An underwater vehicle hangs its radio lead on two thin coaxial cables, and a tug on them must not reach the connectors. The cables run through a slit rubber bush, 7 mm in diameter and 12 mm long, and two jaws squeeze it. You're designing the jaw that sits against the bracket. 500 a year.

Datum: the lead's vertical axis, and the lower end of the bracket's hanging leg. The leg is 24 mm wide, and its flat face is 7 mm aft of the axis. It has two 3.4 mm holes, 7 mm to each side of the axis and 6 mm up. The opposite jaw comes from the front and has M3 threads on the same lines. A cable gland ends 19 mm up.

The pull is 50 N upwards. The coaxial cables must not be crushed however hard someone tightens. Fresh and salt water.

What matters is a squeeze that doesn't depend on the fitter. The jaw fills the 7 mm from the bracket to the lead's axis, so the two jaws meet face to face there. Each has half of a 6.3 mm bore. Once they touch, the 7 mm bush is squeezed by 0.7 mm and no more, whatever the screws do.

The jaw is 24 mm wide, like the bracket, and 12 mm high, so it grips the bush over its whole length and stays 7 mm below the gland. Two plain 3.4 mm holes let the screws pass from the bracket to the threaded jaw. About 2 mm of material stays between each hole and the bore.

Fifty newtons is a small load for a block of this size, so it is acetal, which doesn't corrode. The outline with its half bore is laser-cut from 12 mm sheet, and the cross holes are drilled in a jig.

CAD program (CadQuery, mm):

```python
"""Fixed jaw."""

import cadquery as cq

SIDES = (-1, 1)  # port, starboard; the bow is at -x
CLEAR = {2: 2.4, 2.5: 2.9, 3: 3.4, 4: 4.5, 5: 5.5}  # clearance holes by screw size
HANDLE_RODS_Z = 169.5
SHELL_WALL = 2
BAR_H = 12
RECESS_Z = HANDLE_RODS_Z + BAR_H / 2 + SHELL_WALL
WELL_X = 107
WELL_Z = 181.5
ANCHOR_X = 118
ANCHOR_W = 24
ANCHOR_T = WELL_Z - RECESS_Z
JAW_T, JAW_H, JAW_BORE, JAW_BOLTS = ANCHOR_X - ANCHOR_T - WELL_X, 12, 6.3, 14

hole = CLEAR[3]

result = (
    cq.Workplane("XY")
    .box(JAW_T, ANCHOR_W, JAW_H, centered=(False, True, False))
    .cut(cq.Workplane("XY").circle(JAW_BORE / 2).extrude(JAW_H))
    .faces(">X")
    .workplane(origin=(JAW_T, 0, JAW_H / 2))
    .pushPoints([(side * JAW_BOLTS / 2, 0) for side in SIDES])
    .hole(hole)
)
```
